- Turns a ceramic disc by 90° from a hand lever and keeps the water in.
- Datum: the body's seat, z outward along the axis.
- Disc: back face at z = 9.5, with two opposite slots 7.2 wide and 2.2 deep, from radius 5.3 outward.
- Housing: stops on lines 3.5 mm off the axis, z = 10 to 15.4, in an 18 mm bore; room Ø14 to z = 18.5; shaft bore Ø11 from z = 20 to 44.
- A 1 mm thrust washer lies against z = 18.5.
- Lever: hub starts at z = 55 with a 12 mm mouth; its 2.7 mm web rests on the stem's end at z = 66.8 and is held by an M4 × 10 screw.
- Fitted from the inlet end; must not fall back out of a loose cartridge.
- Torque 5.8 N·m in abuse; 34.5 bar proof; drinking water.
- 8,000 needed yearly.

The stem is turned from low-lead silicon brass C69300, milled at one end, splined at the other, and chromed.

A bar 7 mm wide and 17.2 mm long meets the housing's stops. Two lugs go on from it by 2 mm into the disc's slots; between them the bar's face bears on the disc and takes its thrust. Behind it a 13.8 mm flange, too large for the 11 mm bore, holds the stem in against pressure.

Two O-ring grooves of Ø8 squeeze 1.8 mm cord by 17 %. They are the weakest section in torsion: 16 × 5,800 / (π × 8³) = 58 MPa. A 9 mm groove at z = 44.3 takes a standard clip outside the housing.

The lever drives through 20 involute teeth of module 0.5, 7 mm long, with a run-out of Ø8.5 behind them for the cutter. The end is tapped M4, 9 mm deep, for the 7.3 mm of screw that enters.

CAD program (CadQuery, mm):

```python
"""Stem."""

from math import acos, cos, pi, radians, sin, tan
import cadquery as cq

PLAY = 0.08
LEAD = 0.8
GLAND_W = 2.4
GLAND = 3
SEAT_X = 19
STEM_D = 11
SEAL_H = 3
DISC_D = 17.8
FIXED_T = 2.5
MOVING_T = 4
FACE_Z = SEAL_H + FIXED_T
BACK_Z = FACE_Z + MOVING_T
LUG_W = 7
LUG_SPAN = 17.2
LUG_GAP = 11
LUG_H = 2
LUG_R = 1.6
HEAD_Z = 15
POCKET_Z = 15.4
THRUST_Z = 18.5
FLANGE_D = 13.8
THRUST_T = 1
HOUSING_TOP = 44
STEM_GLANDS = (22, 28)
CLIP_GROOVE = 9
CLIP_T = 1.1
CLIP_Z = HOUSING_TOP + 0.3
SPLINES, MODULE, FLANK, SPLINE_L, RUNOUT_D, RUNOUT_L = 20, 0.5, radians(20), 7, 8.5, 5
SCREW_D = 4
SCREW_DRILL = 3.3
SCREW_TAPPED = 9
SCREW_DRILLED = 11.5
LEVER_X = 74
HUB_SOCKET = 11.8
STEM_END = LEVER_X + HUB_SOCKET - SEAT_X


def splines(backlash=0.0):
    """Corners of the involute teeth at root, pitch circle and tip."""
    pitch_r, flank = SPLINES * MODULE / 2, []
    for r in (pitch_r - 1.25 * MODULE, pitch_r, pitch_r + MODULE):
        roll = acos(min(1, pitch_r * cos(FLANK) / r))
        flank.append((r, pi / 2 / SPLINES - backlash / 2 / pitch_r + tan(FLANK) - FLANK - tan(roll) + roll))
    tooth = [(r, -a) for r, a in flank] + flank[::-1]
    return [(r * cos(a + 2 * pi * k / SPLINES), r * sin(a + 2 * pi * k / SPLINES)) for k in range(SPLINES) for r, a in tooth]


SHAFT_D, LUG_Z, FLANGE_Z = STEM_D - PLAY, BACK_Z - LUG_H, THRUST_Z - THRUST_T
STEM_OUT = [(DISC_D, LUG_Z), (DISC_D, HEAD_Z), (FLANGE_D, HEAD_Z), (FLANGE_D, FLANGE_Z),
            (SHAFT_D, FLANGE_Z), (SHAFT_D, STEM_END - LEAD), (SHAFT_D - 2 * LEAD, STEM_END)]
STEM_GROOVES = [*[(STEM_D - GLAND, z, GLAND_W) for z in STEM_GLANDS], (CLIP_GROOVE, CLIP_Z, CLIP_T + 0.05),
                (RUNOUT_D, STEM_END - SPLINE_L - RUNOUT_L, RUNOUT_L)]

stem = (
    cq.Workplane("XZ")
    .polyline([(0, LUG_Z), *[(d / 2, z) for d, z in STEM_OUT], (0, STEM_END)])
    .close()
    .revolve(360, (0, 0, 0), (0, 1, 0))
)
for d, z, width in STEM_GROOVES:
    stem = stem.cut(cq.Workplane("XY", origin=(0, 0, z)).circle(d).circle(d / 2).extrude(width))

lug_plane = cq.Workplane("XY", origin=(0, 0, LUG_Z))
lugs = lug_plane.rect(LUG_W, LUG_SPAN).extrude(POCKET_Z - LUG_Z).edges("|Z").fillet(LUG_R)
stem = stem.cut(lug_plane.circle(DISC_D).extrude(POCKET_Z - LUG_Z).cut(lugs))

teeth_plane = cq.Workplane("XY", origin=(0, 0, STEM_END - SPLINE_L))
teeth = teeth_plane.polyline(splines(backlash=PLAY)).close().extrude(SPLINE_L)
stem = stem.cut(teeth_plane.circle(DISC_D).extrude(SPLINE_L).cut(teeth))

stem = stem.cut(cq.Workplane("XY").box(DISC_D, LUG_GAP, 2 * BACK_Z))
for d, depth in ((SCREW_D, SCREW_TAPPED), (SCREW_DRILL, SCREW_DRILLED)):
    stem = stem.cut(cq.Workplane("XY", origin=(0, 0, STEM_END)).circle(d / 2).extrude(-depth))

result = stem
```
